- Job: one of two feet that carry a small robot arm's deck above a wooden bench. Needed: 2 a year.
- Datum: middle of the block's length, on the bench.
- Above: a 4 mm deck, 116 mm long, its edge flush with the block's outer face. One 3 mm and one 2.9 mm screw come down through it, 33 mm either side of the datum on the block's centre line, up to 16 mm deep.
- A servo hangs 22.7 mm below the deck's underside and must clear the bench.
- Below: 3.5 mm wood screws come up through the bench, 49 mm either side.
- On one of the two blocks, a small circuit board is held to the outer face by 2.9 mm screws, 15.5 mm either side and 14 mm up, 16.4 mm deep.
- Room: 30 mm inward from the deck's edge.
- Load: the arm tips with up to 0.7 N m. Dry room.

The block is a spacer that takes screws from three sides, so I saw it from planed pine batten, which holds wood screws without inserts. At 116 mm it supports the deck's whole edge. Its 28 mm height leaves 5.3 mm between the hanging servo and the bench, and 22 mm of width stays inside the room given.

The load is light: 0.7 N m over bench screws 98 mm apart is about 7 N. What matters is that the screws neither split the wood nor meet. The top pilots are 2 mm and 18 mm deep, the bench pilots 2.2 mm and 22 mm deep, and the side pilots 2 mm and 18 mm deep. They stand at 33, 49 and 15.5 mm from the middle, so none crosses another. Both blocks are drilled alike, which leaves two unused holes in one of them but needs only one drilling layout.

The model, in FreeCAD:

```python
"""Stand block. Both blocks are drilled alike; the far one carries the comparator board."""

import FreeCAD as App
import Part
from FreeCAD import Vector

PILOT = 2  # for 2.9 and 3 mm screws
STAND, STAND_X = 116, -4
BLOCK_W, BLOCK_H = 22, 28
BLOCK_Y = (STAND - BLOCK_W) / 2
DECK_PILOT_DEPTH = 18
BENCH_PILOT, BENCH_DEPTH, BENCH_PITCH = 2.2, 22, 98  # four 3.5 mm wood screws come up through the bench, one near each end of each block
BOARD_X = -60.5
BOARD_HOLES = [(23.5, -BLOCK_Y), (23.5, BLOCK_Y), (4.5, -23), (4.5, 23)]  # two over the blocks, two between them
SENSE_PILOT_DEPTH = 18
SENSE_HOLES = [(-15.5, 0), (15.5, 0)]
DECK_SCREWS = [(2 * STAND_X - BOARD_X - x, y) for x, y in BOARD_HOLES[:2]]
BLOCK_PILOTS = [i * (DECK_SCREWS[0][0] - STAND_X) for i in (-1, 1)]
BENCH_PILOTS = [i * BENCH_PITCH / 2 for i in (-1, 1)]

block = Part.makeBox(STAND, BLOCK_W, BLOCK_H, Vector(-STAND / 2, -BLOCK_W / 2, 0))
holes = [Part.makeCylinder(PILOT / 2, DECK_PILOT_DEPTH, Vector(x, 0, BLOCK_H), Vector(0, 0, -1)) for x in BLOCK_PILOTS]
holes += [Part.makeCylinder(BENCH_PILOT / 2, BENCH_DEPTH, Vector(x, 0, 0)) for x in BENCH_PILOTS]
holes += [
    Part.makeCylinder(PILOT / 2, SENSE_PILOT_DEPTH, Vector(x, BLOCK_W / 2, BLOCK_H / 2), Vector(0, -1, 0))
    for x, _ in SENSE_HOLES
]

result = block.cut(holes)
Part.show(result)
```
